This rail carries the rear half of a bunk's upper base and anchors a guard upright. Need: 2,000 a year.

From the rail's centre, z up:
- Post faces at x = ±954. M6 bolts at z = ±34 reach 48 mm into each end; a 10 x 40 dowel at z = 0 goes half in.
- A ledge covers the inner face from z −56 to −31, post to post. Its top has a groove, 12 wide and 9 deep, 45 mm from each rail end. Six 4 mm screws at x = ±170, ±510 and ±850, z = −43.5, reach 15 mm in.
- The upright stands outside; M6 bolts with 15 mm heads pass through from inside at x = ±18, z = 0 and 38.

Stock nuts: half-moon M6 (25.5 x 12 x 9) or barrel M6 (10 x 16, its thread 6 mm from the unslotted end). Loads: 1,000 N at mid-length; 700 N pull on each upper upright bolt.

The ledge hides the lower bolts but not the upper ones, so the rail uses both nuts. At z = 34 a half-moon nut sits in an open pocket, 28 mm wide and 17 deep. At z = −34 that pocket would cut deep into the ledge, so a barrel nut goes there, in a 10.5 mm hole that lines up with the ledge's groove. Its floor, also 17 mm deep, stops the nut level with the bolt. The bolt's hole runs 7 mm past the tip.

The board is pine, 112 x 22 mm, sawn from moulded stock. The worst section is at the upright's bolts, where two 7 mm holes are missing: 468 Nm on about 39,400 mm³ is 12 MPa.

A 700 N pull under a 15 mm head round a 7 mm hole presses 5 MPa on the wood's face. Retightening can take up some denting there, but this joint belongs in the guard test.

The model, in FreeCAD:

```python
"""Upper rear rail."""

import FreeCAD as App
import Part
from FreeCAD import Vector

POST = 82
POST_X = 995
THICK, EDGE = 22, 3
SIDE_H = 112
SIDE_L = 2 * POST_X - POST
LEDGE_W = 30
LEDGE_H = 25
LEDGE_SCREWS, LEDGE_PITCH = 6, 340
LEDGE_SCREW_X = [(n - (LEDGE_SCREWS - 1) / 2) * LEDGE_PITCH for n in range(LEDGE_SCREWS)]
LEDGE_Z = (LEDGE_H - SIDE_H) / 2
UPRIGHT_SIDE_FIX = [(x, z) for x in (-18, 18) for z in (0, 38)]
BOLT_Z, POCKET_D, POCKET_IN = (-34, 34), 28, 49
POCKET_X = SIDE_L / 2 - POCKET_IN
BOLT_CLEAR = 7
POCKET_DEPTH = 17
BARREL_D = 10
BARREL_CLEAR = 10.5
BARREL_IN = 45
BARREL_X, BARREL_Z, UPPER_POCKET_Z = SIDE_L / 2 - BARREL_IN, BOLT_Z[0], BOLT_Z[1:]
BARREL_BOLT_HOLE = BARREL_IN + BARREL_D
WOOD_PILOT = 2.6
LEDGE_SCREW = 45
DOWEL_D, DOWEL_L = 10, 40
SPARE, DOWEL_SPARE = 1, 0.5  # a blind hole is so much deeper than what goes into it
DOWEL_DEPTH = DOWEL_L / 2 + DOWEL_SPARE
LEDGE_PILOT = LEDGE_SCREW - LEDGE_W + SPARE
SIDES = (-1, 1)


def face_bore(points, d, depth):
    """Holes into the +y face, at (x, z) points."""
    return [Part.makeCylinder(d / 2, depth, Vector(x, THICK / 2, z), Vector(0, -1, 0))
            for x, z in points]


def end_bore(s, heights, d, depth):
    """Holes into the end on side s, at these heights."""
    return [Part.makeCylinder(d / 2, depth, Vector(s * SIDE_L / 2, 0, z), Vector(-s, 0, 0))
            for z in heights]


def board(length, width, height, edge=EDGE):
    """Planed stock with eased edges, along x."""
    box = Part.makeBox(length, width, height, Vector(-length / 2, -width / 2, -height / 2))
    return box.makeFillet(edge, [e for e in box.Edges if abs(e.Curve.Direction.x) > 0.5])


part = board(SIDE_L, THICK, SIDE_H)
for s in SIDES:
    part = part.cut(face_bore([(s * POCKET_X, z) for z in UPPER_POCKET_Z], POCKET_D, POCKET_DEPTH))
    part = part.cut(end_bore(s, UPPER_POCKET_Z, BOLT_CLEAR, POCKET_IN))
    part = part.cut(face_bore([(s * BARREL_X, BARREL_Z)], BARREL_CLEAR, POCKET_DEPTH))
    part = part.cut(end_bore(s, [BARREL_Z], BOLT_CLEAR, BARREL_BOLT_HOLE))
    part = part.cut(end_bore(s, [0], DOWEL_D, DOWEL_DEPTH))
part = part.cut(face_bore([(x, LEDGE_Z) for x in LEDGE_SCREW_X], WOOD_PILOT, LEDGE_PILOT))
part = part.cut(face_bore(UPRIGHT_SIDE_FIX, BOLT_CLEAR, THICK))

result = part
Part.show(result)
```
